In a syringe pump a ram pushes a sapphire piston of 2 or 4 mm, and this part draws the piston back to refill. The piston must stay free to move 0.3 mm sideways, so that it follows its seal. Measured from the ram's front face on its axis, the piston ends in a flange 8 mm across that lies 0.05 mm below the face in an 8.6 mm pocket. A neck of 5.5 mm comes out of it. The face has two M3 threads, 9 mm to either side. The ram runs in a 26 mm bore, and at the end of the stroke only 3.5 mm are free ahead of its face, fastenings included. The seals drag with an estimated 30 N; if a piston seizes, the drive pulls with 280 N before it slips. Some solvent may get here. There are five pumps in each of 150 instruments a year, so 750.

The space ahead of the ram settles the thickness. A 1 mm disc and button heads of 1.65 mm take 2.65 of the 3.5 mm.

The centre hole is 6.3 mm: the neck plus 0.4 mm each way, of which 0.3 mm are for the piston and 0.1 mm for the disc. Nothing but the screws places the disc, and in their 3.2 mm holes it can sit 0.1 mm off, so the piston keeps its 0.3 mm. In 3.4 mm holes the disc could sit 0.2 mm off, and a centre hole of 6.1 mm would then leave the piston 0.1 mm on one side. Even with the neck against the edge of the hole, the flange still lies at least 0.4 mm under the disc. The outside is 25 mm, clear of the bore by 0.5 mm all round when the disc is central.

A flat disc with three holes is a laser job, in 304 against solvent, and tumbling takes off the burr.

In normal use each screw carries 15 N at a lever of about 7 mm. Across the middle, 18.7 mm of sheet are left, so the stress is about 34 N/mm². A seized piston brings nine times as much, which is beyond yield, and the disc will bend. I accept that, because such a pump has to be opened anyway and the disc is cheap to replace.

The part in CadQuery (millimetres):

```python
"""Piston keeper. Draws the piston back, and leaves it free sideways."""

import cadquery as cq

BOTH = (-1, 1)
SCREW_HOLE = 3.2  # close round the M3 screws, which alone place the disc
RAM_D = 26
NUT_BOLT = 9
SHIM_T = 1
FERRULE_NECK = 5.5
PISTON_FLOAT = 0.3
DISC_PLAY = 0.1  # so far off centre the disc can sit on its screws


result = (
    cq.Workplane("XY")
    .circle((RAM_D - 1) / 2)
    .circle(FERRULE_NECK / 2 + PISTON_FLOAT + DISC_PLAY)
    .pushPoints([(0, v * NUT_BOLT) for v in BOTH])
    .circle(SCREW_HOLE / 2)
    .extrude(SHIM_T)
)
```
